Ten places on each robot need the same small retainer, so 3,000 a year. The linkage turns on 40 mm pins. At one end a pin sits in a cast lug and has to be drawn in until its flange is hard against the far side. At the other end the inner ring of a roller bearing has to be held on the pin.

Datum is the face to be pressed on, lug or ring. The pin's end lies 0.3 mm below it, with three M8 threads, 15 mm deep, on a 20 mm circle. The screws are cap screws of class 12.9, in one place button heads, and pull up to 29 kN each. The lug's machined flat is 58 mm across, with a 40 mm bore. At the bearing, a circlip leaves an opening of 70 mm.

The plate bridges the pin's end, so the full pull of 87 kN bends it. It is a plain disc, 52 mm across with 0.8 mm chamfers, which bears on a ring 5.2 mm wide round the pin and stays within the lug's flat.

Thickness follows from bending across a diameter through one hole. Half the pull acts 8.6 mm from its support: 43,500 × 8.6 / (43 × 12² / 6) = 363 MPa at 12 mm. Mild steel would yield, so it is tempered 42CrMo4. At 8 mm the stress would be 820 MPa.

Three 9 mm holes take the screws. They are 17.3 mm apart, enough for heads of 14. There is no centring step: the screws place the disc closely enough, and both faces are alike, so it cannot go on the wrong way round. It is turned from bar, then drilled.

The model, in CadQuery:

```python
"""End plate."""

import cadquery as cq

LEAD_IN = 0.8
CLEAR = {3: 3.4, 4: 4.5, 5: 5.5, 6: 6.6, 8: 9, 10: 11, 12: 13.5, 14: 15.5, 16: 17.5, 20: 22}
PLATE_D = 52
PLATE_THICK = 12

result = (
    cq.Workplane("XY")
    .circle(PLATE_D / 2)
    .extrude(PLATE_THICK)
    .edges("%CIRCLE")
    .chamfer(LEAD_IN)
)

PLATE_SCREWS = (
    cq.Workplane("XY")
    .polarArray(20 / 2, 30, 360, 3)
    .circle(CLEAR[8] / 2)
    .extrude(PLATE_THICK)
)

result = result.cut(PLATE_SCREWS)
```
